A small suction fan has open blades and loses pressure over their tops. Cover them with a ring that turns with them.

The impeller is ABS, 56 mm across, with nine blades 1.2 mm thick at the foot and just under 1 mm at the top. Their tops lie in one plane, the datum, and run from about radius 16 to 27.7. It turns at 13,500 rpm. Air enters from above through a fixed 30 mm port.

The fixed cover is 2.5 mm above the datum, but only 1.5 mm beyond radius 28.7. The housing's wall comes as close as 30 mm to the axis. The ring must sit true, since any offset shakes the fan, and must never come loose. The air is filtered and at room temperature. Yearly need: 60,000.

ABS is the natural choice, because it welds to the ABS blades by ultrasound: no glue to unbalance the fan and no screws. It is injection moulded.

The ring is 1.2 mm thick with a 34 mm eye, a little wider than the 30 mm port, so entering air does not strike its edge. A rim at the outside reaches 0.7 mm down over the blades' tips. With 0.2 mm of play it centres the ring only roughly, so the welding fixture has to hold the two true. Its outer radius of 28.9 mm leaves 1.1 mm to the housing, and its top runs 0.3 mm below the cover's lower edge.

Round the eye a collar rises to 2 mm, 0.5 mm below the cover. That narrow gap slows the air that leaks back into the inlet.

Spin is no danger: ρv² = 1,050 × 41² = 1.8 MPa at the rim.

Flat on flat melts unevenly and may come loose, so the ring has three sharp-crested ridges underneath, running right round at radii 19, 22 and 25 mm, each 0.3 mm high and 0.6 mm wide at its base. They meet all nine blades however the ring is turned, and between the blades they stay. Where they cross the blades they must melt until the ring lies on the tops, or it uses up the 0.3 mm below the cover.

CAD program (build123d, mm):

```python
"""Impeller shroud."""

from build123d import *

O = (0, 0)
IMPELLER_D = 56
EYE_D = 34
IMPELLER_T = 1.2
RIDGES, RIDGE_H = (19, 22, 25), 0.3  # radii and height; they melt where they cross the blades


def outline(points):
    """A polygon; a third number rounds that corner."""
    with BuildSketch() as sketch:
        Polygon(*[p[:2] for p in points], align=None)
        for x, y, r in (p for p in points if len(p) > 2 and p[2] > 0):
            fillet(sketch.vertices().sort_by_distance((x, y, 0))[0], r)
    return sketch.sketch


def turned(profile, at=O):
    """A closed profile (r, z) revolved about an upright axis."""
    with BuildPart() as body:
        revolve(Plane.XZ * outline(profile), Axis.Z)
    return body.part.moved(Location((*at[:2], 0)))


r, eye = IMPELLER_D / 2, EYE_D / 2
ridges = [p for at in RIDGES for p in ((at - RIDGE_H, 0), (at, -RIDGE_H), (at + RIDGE_H, 0))]
with BuildPart() as shroud:  # its rim centres it on the blades' tips
    add(turned([(eye, 0), *ridges, (r - 0.1, 0), (r - 0.1, -0.7), (r + 0.9, -0.7), (r + 0.9, IMPELLER_T), (eye + 1.2, IMPELLER_T), (eye + 1.1, 2), (eye, 2)]))

result = shroud.part
```
